Design the lid over the battery of a small robot that is thrown and may land on its back. A gloved user must open it without tools, many times over. 40 a year.

The lid lies on a flat foam face, 150 mm wide. Take the rear edge of a raised bar across the body as zero: the free length runs from there to a tail frame at 139 mm. The bar stands 7 mm above the foam, the frame and the side walls 4.5 mm, and the lid should stay below them all.

The battery opening is 96 mm wide, centred, from 3 to 138.5 mm. That leaves a foam strip 27 mm wide on each side to hold on to. A rebate for the fastening, 22 mm wide and 2 mm deep, runs along each strip, centred 62 mm from the middle of the body. In front of the battery the foam is scooped out for a finger.

The battery is 57 mm wide, centred, and stands from 4 to 74 mm. In an inverted landing the 0.315 kg battery pushes on the lid with up to 230 N, through a soft pad.

A flat lid is enough, so it is routed from 1.5 mm polycarbonate, which bends with the foam in a landing and does not crack as a brittle sheet would. It lies 3 mm below the frame and side walls, and they take the scrapes.

The plate measures 149.6 x 138.6 mm, which leaves 0.2 mm at each edge. Its only hole is the slot for the pull tab. Hook-and-loop tape, 20 x 130 mm, fits on each side strip and opens without tools. At 230 N it sees 230 / (2 x 20 x 130) = 0.044 MPa in the mean. But the battery's middle lies 30.5 mm ahead of the tape's, so the front ends see 0.044 x (1 + 6 x 30.5 / 130) = 0.11 MPa, and more where the thin sheet bows and peels them. Common tape holds some 0.05 to 0.1 MPa, so the tape alone can let the battery out.

The designers of the foam and of the body's belly sheet are therefore asked for a hook-and-loop strap 25 mm wide and 2 mm thick, with a ring, to take the 230 N. It goes round the middle of the battery, 39 mm from the bar, down through slits of 27 x 3 mm in foam and sheet, right beside the battery, and across under the sheet. Until it is in, the robot must not be thrown. Below the wire channel the foam is two glued layers, 5 and 15 mm thick, and a strap between them could tear the thin one, while the sheet spreads the pull. The frame stands 3.5 mm proud of that sheet, so the strap stays inside it. Each side pulls 115 N, and the ring halves that on an overlap of 50 mm: 57.5 / (25 x 50) = 0.046 MPa in shear, where such tape holds best. The pad fills the 8 mm between battery and lid, so its designer is asked for a groove across its underside, 30 mm wide and 5 mm deep, for the strap's two layers of 2 x 2 = 4 mm, or they would lift the lid. The ring lies beside the battery, where the opening leaves 19.5 mm. A pull test must confirm it.

A rounded notch, 26 mm wide and about 7 mm deep, lies at the middle of the front edge over the scoop. It leaves a gap of only 7 mm to the bar, and a gloved fingertip needs some 15 mm, so the notch alone would not let a glove open the lid. It serves a pull tab instead: a strip of sew-on loop tape, 20 mm wide, 1 mm thick and 100 mm long. The strip runs down through a slot of 24 x 3 mm, forward under the sheet, up through the notch and back over the top, and is sewn to itself behind the slot, which puts no rivet over the battery. A patch of hook tape, 20 x 20 mm, on the sheet from 35 to 55 mm behind the bar, holds the tab down, also when the robot lies on its back. The last 20 mm stay free for a glove to lift, and then there are some 45 mm to grip. A pull on it peels the tape from one end, which takes far less force than lifting it all at once.

Sheet and tab are 1.5 + 2 x 1 = 3.5 mm high, 1 mm below the frame. Between notch and slot 10 mm of sheet carry the pull: even 100 N over the slot's 24 mm makes 100 x 24 / 12 = 200 N mm, and 200 / (10 x 1.5 x 1.5 / 6) = 53 MPa, where polycarbonate yields at some 60 MPa. The pad's designer is asked for a recess in its top for the tab, 26 mm wide and 2 mm deep, from the pad's front edge to 22 mm behind the bar.

The part in build123d (millimetres):

```python
"""Rear cover, the lid over the battery. The brief's zero, the bar's rear edge, is at y = 106, and y runs toward the tail; the foam face is at z = 36."""

from build123d import *

REAR_X = 75
FOAM_Z = 36
SKIN = 1.5
PLAY = 0.2  # at each edge, to the bar, frame and side walls
SADDLE_Y1 = 106
FRAME_Y = 245
NOTCH_W, NOTCH_L = 26, 7  # notch of the battery cover, where the pull tab goes round the edge
TAB_SLOT, TAB_STRIP = (24, 3), 10  # slot for the pull tab, and the sheet between notch and slot


def block(x0, x1, y0, y1, z0, z1):
    """A box between limits, to add to or take from the part being built."""
    return Solid.make_box(x1 - x0, y1 - y0, z1 - z0, Plane((x0, y0, z0)))


with BuildPart() as cover:
    add(block(PLAY - REAR_X, REAR_X - PLAY, SADDLE_Y1 + PLAY, FRAME_Y - PLAY, FOAM_Z, FOAM_Z + SKIN))
    with BuildSketch(Plane.XY.offset(FOAM_Z)):
        with Locations((0, SADDLE_Y1)):
            SlotOverall(NOTCH_W, 2 * NOTCH_L)
        with Locations((0, SADDLE_Y1 + NOTCH_L + TAB_STRIP + TAB_SLOT[1] / 2)):
            SlotOverall(*TAB_SLOT)
    extrude(amount=SKIN, mode=Mode.SUBTRACT)

result = cover.part
```
